A patrol robot carries its battery on a flat sheet-metal shelf. The battery slides in lengthwise, and this part keeps it from sliding out again; one stands at each end.

- Battery: 7 kg, 185 mm wide, 290 mm long; its underside lies 3 mm above the shelf on foam.
- Shock: 3 g along the battery, so 7 × 9.81 × 3 = 206 N on one stop.
- Shelf: flat for 17 mm beyond each end of the battery, over a width of 130 mm. It is 2 mm sheet, and takes M5 clinch nuts from below, 7.5 mm beyond each end of the battery and spaced to suit the stop.
- A plug 36 mm wide stands out 12 mm from the middle of one end face, from 45 mm above the shelf upward.
- The stop at that end must come off from above with a hand tool, the plug's socket in place.
- 60 a year.

The stop has to catch 206 N low on the battery's end and come away quickly. A plain block does that, so I saw it from 14 mm square 6061 bar, 70 mm long; no face needs milling.

At 14 mm high it overlaps the lowest 11 mm of the battery and stays far below the plug. At 14 mm deep it fits the shelf's 17 mm with room for half a millimetre of play at the battery.

Two M5 screws go straight down through 5.5 mm holes, 50 mm apart. That spacing matters: the screw heads are 8.5 mm across, so their inner edges lie 20.75 mm from the middle, and a key passes beside the 36 mm plug. The load tries to tip the bar with about 206 × 8.5 = 1.8 N m, which two M5 screws hold easily. Both ends take the same piece, drilled in one jig.

The part in CadQuery (millimetres):

```python
"""Battery stop. The origin is the middle of the bar: the shelf's face is z = -7, and x runs across the battery."""

import cadquery as cq

CLEAR = {3: 3.4, 4: 4.5, 5: 5.5, 6: 6.6, 8: 9.0}
SIDES = (-1, 1)
BAR = 14
STOP_L = 70
STOP_PITCH = 50


def make_battery_stop():
    return (
        cq.Workplane("XY")
        .box(STOP_L, BAR, BAR)
        .faces(">Z")
        .workplane(origin=(0, 0, 0))
        .pushPoints([(s * STOP_PITCH / 2, 0) for s in SIDES])
        .hole(CLEAR[5])
    )


result = make_battery_stop()
```
